Customers bolt their tooling to the moving plate of an air cylinder, and the plate ties the piston rod to two guide shafts. Its centre, on the face toward the cylinder, is the datum. The shafts are 24.96 mm across and stand 50 mm either side. The rod is in the middle, with an 18.5 mm neck and flats 16 mm apart; it mustn't turn, but needs freedom to find its own line. All three have M10 tapped ends and take M10 x 25 screws with 16 x 6 mm heads, which may not stand out of the tooling face.

Tooling uses M10 on 120 x 40 mm and two 8 mm dowels. The end stops send about 5 kN through the rod, and parts on a conveyor may strike the plate. It should stay within the cylinder's outline of 140 x 62 mm. 1,500 are needed each year.

With 5 kN at the middle and the tooling held 60 mm either side, the plate bends under 149 N m. At 13 mm thick, the centre section keeps about 1,070 mm³ beside the screw hole, which gives 140 MPa. S235 carries that, and it bends a third as much as aluminium. The plate is flat bar, 138 x 56 mm, milled from both faces, ground flat and blackened.

The shafts sit 3 mm deep in 25 mm seats, which fix their spacing. The rod gets a slot of 22 x 16.4 mm instead. Its sides stop the flats from turning, while the rod can still shift before its screw is tightened.

The screw heads drop into 18 mm counterbores, 6.5 mm deep, and end 0.5 mm below the face. That leaves 3.5 mm of steel under each head. The tooling threads go right through, and the dowel holes lie on the centre line, 50 mm apart, between the rod and the shafts.

The part in build123d (millimetres):

```python
"""Tooling plate. Long side along X; the face toward the body is z = 0."""

from build123d import *

GUIDE_PITCH = 100
EDGE = 0.5  # broken edges and the mouths of holes
SMALL_EDGE = 0.3
M10 = 10
M10_CLEAR = 11
DOWEL_D = 8  # H7 for ISO 8734 pins
MOUNT_PATTERN = (40, 120)  # of the tooling's M10 threads
PLATE_W = 138
PLATE_H = 56
PLATE_T = 13
SEAT_DEPTH = 3  # of the shafts and the rod in the plate
SHAFT_SEAT_D = 25
ROD_SLOT = (22, 16.4)  # keeps the rod from turning with its screw, and lets it find its own place
ROD_SLOT_R = 6.5
HEAD_BORE_D = 18
HEAD_BORE_DEPTH = 6.5
PLATE_DOWEL_PITCH = 50


def half_section(*points):
    """A sketch through (diameter, height) points, to revolve about Z."""
    with BuildSketch(Plane.XZ) as section:
        with BuildLine():
            Polyline([(d / 2, z) for d, z in points], close=True)
        make_face()
    return section.sketch


def counterbore(d, depth):
    """A flat-bottomed seat from z = 0 down, with a broken mouth."""
    with BuildPart() as seat:
        revolve(half_section((0, 0), (d + 2 * SMALL_EDGE, 0), (d, -SMALL_EDGE), (d, -depth), (0, -depth)), Axis.Z)
    return seat.part


with BuildPart() as plate:
    with BuildSketch() as outline:
        Rectangle(PLATE_W, PLATE_H)
        chamfer(outline.vertices(), EDGE)
    extrude(amount=PLATE_T)
    faces = plate.faces().filter_by(Axis.Z)
    chamfer(faces[0].edges() + faces[1].edges(), SMALL_EDGE)
    with Locations(Plane.XY.offset(PLATE_T)):
        with GridLocations(GUIDE_PITCH / 2, 0, 3, 1):
            Hole(M10_CLEAR / 2)
            add(counterbore(HEAD_BORE_D, HEAD_BORE_DEPTH), mode=Mode.SUBTRACT)
    for face in (Plane.XY.offset(PLATE_T), Plane.XY.reverse()):
        with Locations(face):
            with GridLocations(MOUNT_PATTERN[1], MOUNT_PATTERN[0], 2, 2):
                CounterSinkHole(M10 / 2, M10 / 2 + EDGE, PLATE_T, 90)
            with GridLocations(PLATE_DOWEL_PITCH, 0, 2, 1):
                CounterSinkHole(DOWEL_D / 2, DOWEL_D / 2 + EDGE, PLATE_T, 90)
    with BuildSketch():
        RectangleRounded(*ROD_SLOT, ROD_SLOT_R)
    extrude(amount=SEAT_DEPTH, mode=Mode.SUBTRACT)
    chamfer(plate.edges(Select.LAST).group_by(Axis.Z)[0], SMALL_EDGE)
    with Locations(Plane.XY.reverse()):
        with GridLocations(GUIDE_PITCH, 0, 2, 1):
            add(counterbore(SHAFT_SEAT_D, SEAT_DEPTH), mode=Mode.SUBTRACT)

result = plate.part
```
